A tester wearing a powered prosthesis must be able to slap a stop button at the end of the waist pack. The button needs a firm stand on the drive unit.

- Datum: the flat mounting face on top of the drive, midway between two M4 threads 24 mm apart; z points out of the pack's end.
- Button: 16 mm threaded body, for panels up to 3.5 mm. Its axis is parallel to z, 23 mm above the datum, and its panel face is at z = 36.
- Its contacts reach 34 mm behind that face and 10 mm to each side of the axis.
- Encoders below the mounting face reach z = 33; keep above them.
- Press: 150 N along the axis.
- Width up to 50 mm, height up to 45 mm.
- 5 a year, indoors.

One L of sheet does this: a foot on the drive and an upright face for the button. I cut it by laser from 2 mm 5052-H32, which takes the 2 mm inside radius without cracking, and bend it once.

A press of 150 N acts 22 mm above the middle of the foot's sheet, which gives 3.3 N·m. The weakest section is at the two 4.5 mm screw holes, where 31 mm of the 40 mm width is left: 3,300 / 20.7 mm³ = 160 MPa, below the yield of about 195. Thinner sheet of 1.5 mm would see 287 MPa and stay bent.

The button's hole is 16.2 mm. The upright rises 37 mm, 14 mm past the button's axis. The contacts hang over the foot with 11 mm of air under them, enough for the screw heads and the wires.

CAD program (build123d, mm):

```python
"""Stop stand. The brief's datum lies at (0, 29, 24) here; y points up from the mounting face, z out of the pack's end."""

from build123d import *

CLEAR = {2.5: 2.9, 3: 3.4, 4: 4.5, 5: 5.5, 6: 6.6}
FRAME_H = 54
TOP_SCREW_X = 12
MOUNT_SCREW_Z = 24
SHEET_T, SHEET_R = 2, 2
MOUNT_FROM = 17
TRAY_TOP = FRAME_H / 2 + SHEET_T
STAND_W, STAND_AT, STAND_TOP, STOP_Y, STOP_HOLE = 40, 60, 66, 52, 16.2  # the stop button's stand: width, front face, upper edge; the button's axis and hole
STAND_STRIP = ([(STAND_AT - SHEET_T - SHEET_R - MOUNT_FROM, SHEET_R, 90), (STAND_TOP - TRAY_TOP - SHEET_T - SHEET_R, 0, 0)], SHEET_T, Plane((0, TRAY_TOP, MOUNT_FROM), (0, 0, 1), (-1, 0, 0)))
CUT = Mode.SUBTRACT
FROM_BASE = (Align.CENTER, Align.CENTER, Align.MIN)


def rod(d, at, along, length, mode=Mode.ADD):
    with Locations(Plane(at, z_dir=along)):
        Cylinder(d / 2, length, align=FROM_BASE, mode=mode)


def disc(d, z0, z1, at=(0, 0), mode=Mode.ADD):
    rod(d, (*at, z0), (0, 0, z1 - z0), abs(z1 - z0), mode)


def hole(d, at, along, depth):
    rod(d, at, along, depth, CUT)


def ribbon(path, t, plane):
    """The edge of a strip that runs along x and curls toward y, or away from it at a negative angle: (straight, inside radius, angle) in turn."""
    at, heading, under, over = Vector(0, 0), 0, [], []
    for straight, radius, angle in path:
        ahead, up = Vector(1, 0).rotate(Axis.Z, heading), Vector(0, 1).rotate(Axis.Z, heading)
        end = at + ahead * straight
        under.append(Edge.make_line(at, end))
        over.append(Edge.make_line(at + up * t, end + up * t))
        at = end
        if angle:
            reach = radius + t if angle > 0 else -radius
            centre = end + up * reach
            for edges, r in ((under, reach), (over, reach - t)):
                edges.append(Edge.make_three_point_arc(*(centre - up.rotate(Axis.Z, a) * r for a in (0, angle / 2, angle))))
            at, heading = centre - up.rotate(Axis.Z, angle) * reach, heading + angle
    ends = [Edge.make_line(under[0] @ 0, over[0] @ 0), Edge.make_line(under[-1] @ 1, over[-1] @ 1)]
    return plane * Face(Wire(under + over + ends))


with BuildPart() as stand:
    extrude(ribbon(*STAND_STRIP), STAND_W / 2, both=True)
    disc(STOP_HOLE, STAND_AT - SHEET_T, STAND_AT, (0, STOP_Y), CUT)
    for side in (1, -1):
        hole(CLEAR[4], (side * TOP_SCREW_X, TRAY_TOP, MOUNT_SCREW_Z), (0, 1, 0), SHEET_T)

result = stand.part
```
